A robot's sheet-metal nose panel needs a rounded closing piece at its right end. 300 are needed a year.

Datum: x outward from the mounting ear's outer face, f forward of the base's front face, z from the bench; mm.
- Ear: 1.5 mm sheet on x0, out to f27, z34–88. Two 2.9 × 9.5 tapping screws come through it from inside at f19, z42 and z80.
- The ear's root bends outward. Keep x0–2, f0–3, z33–89 free.
- The panel's outline meets the piece at x0: f0 z136, f51 z85, f51 z49, f40 z43, f40 z14.
- The base behind ends at x25 and z135 with a 25 mm shoulder radius. Stay inside that silhouette.
- It takes knocks from hands and tools on the bench, and no steady load.

The sloping nose meets the rounded shoulder in a curved edge, which bent sheet can't follow without a welded seam. It is small, so a simple injection mould in ABS suits it.

The cap is a hollow shell, 18 mm wide with 2 mm walls, open toward the ear. The mould opens along x, and the sides have 1° of draft. The upper corner is rounded at 19 mm and stays inside the base's silhouette. The notch for the ear's bend is cut from the open edge, so it needs no slide in the mould. Hands knock against the rim of the end face at x18 and the curved edge between slope and shoulder. Left plain, the rim would be a sharp corner of about 91°, so both are rounded by 1 mm.

Two bosses run from the outer wall to the ear and take the tapping screws. They grow from 5.4 to 5.9 mm toward their root, with a 0.6 mm fillet there. The pilot holes narrow from 2.35 to 2.1 mm and are 16 mm deep, well past the 8 mm that the screws reach. No screw shows outside.

The part in CadQuery (millimetres):

```python
"""Corner cap right.

x and z are the brief's. y runs to the rear, and the base's front face (f0) lies at y = -349.
"""

import cadquery as cq

THICK = 1.5
SHELL_FRONT = -349
SHELL_TOP = 135
DRAFT = 1
NOSE_Y = -400
SLOPE_Z = 85
BAND_Z = 49
STRIP_Y = -389
STRIP_Z = 43
NOSE_BOTTOM = 14
APEX_Z = SLOPE_Z + SHELL_FRONT - NOSE_Y
NOSE_PROFILE = [(SHELL_FRONT, APEX_Z), (NOSE_Y, SLOPE_Z), (NOSE_Y, BAND_Z), (STRIP_Y, STRIP_Z), (STRIP_Y, NOSE_BOTTOM)]
CAP_W, CAP_WALL, CAP_R = 18, 2, 18
BOSS_ROOT = 0.6  # inside the mouldings
CAP_EDGE_R = 1  # outside, where hands knock against the cap
CAP_SCREWS = [(-368, 42), (-368, 80)]


def turned(*rows):
    """Round bodies along x at the cap's screws, from rows (diameter, x)."""
    profile = [(0, 0), *[(d / 2, x) for d, x in rows], (0, rows[-1][1])]
    body = cq.Workplane("XZ").polyline(profile).close().revolve(360, (0, 0, 0), (0, 1, 0)).val()
    return cq.Workplane("YZ").pushPoints(CAP_SCREWS).eachpoint(lambda loc: body.moved(loc), True)


def cap_body(wall):
    """The right corner cap's outside, or the room within a wall. It is drawn outward from x = 0."""
    corners = [cq.Vector(0, y, z) for y, z in NOSE_PROFILE + [(SHELL_FRONT, NOSE_BOTTOM)]]
    middle = (SLOPE_Z + BAND_Z) / 2
    side = cq.Wire.makePolygon(corners, close=True)
    side = side.fillet2D(3, [v for v in side.Vertices() if v.Z > middle])
    side = side.fillet2D(2.5, [v for v in side.Vertices() if v.Z < middle])
    if wall:
        side = side.offset2D(-wall)[0]

    shoulder = SHELL_TOP - THICK - CAP_R
    width, radius = CAP_W + 0.5 - wall, CAP_R + 1 - wall
    rounded = (
        cq.Workplane("XZ")
        .moveTo(-1, 0)
        .lineTo(width, 0)
        .lineTo(width, shoulder)
        .tangentArcPoint((width - radius, shoulder + radius), relative=False)
        .lineTo(-1, shoulder + radius)
        .close()
        .extrude(-2 * NOSE_Y)
    )
    return (
        cq.Workplane("YZ")
        .newObject([side])
        .toPending()
        .extrude(CAP_W - wall, taper=DRAFT)
        .intersect(rounded)
    )


def cap_notch():
    """Clears the bend at the root of the mounting ear"""
    z0, z1 = CAP_SCREWS[0][1] - 9, CAP_SCREWS[1][1] + 9
    return (
        cq.Workplane("XY")
        .box(THICK + 0.5, CAP_WALL + 1, z1 - z0, centered=False)
        .translate((0, SHELL_FRONT - CAP_WALL - 1, z0))
    )


# The room inside, around the screw bosses
room = cap_body(CAP_WALL).cut(turned((5.4, 0), (5.9, CAP_W - 1)))
room = (
    room.edges()
    .filter(lambda e: e.Center().x > CAP_W / 2 and e.Length() > 8)
    .fillet(BOSS_ROOT)
)

# The rim of the end face, and the edges of the rounded shoulder
cap = cap_body(0).faces(">X or %CYLINDER").edges().fillet(CAP_EDGE_R)

result = (
    cap.cut(room)
    .cut(cap_notch())
    .cut(turned((3, 0), (2.35, 0.6), (2.1, CAP_W - CAP_WALL)))
)
```
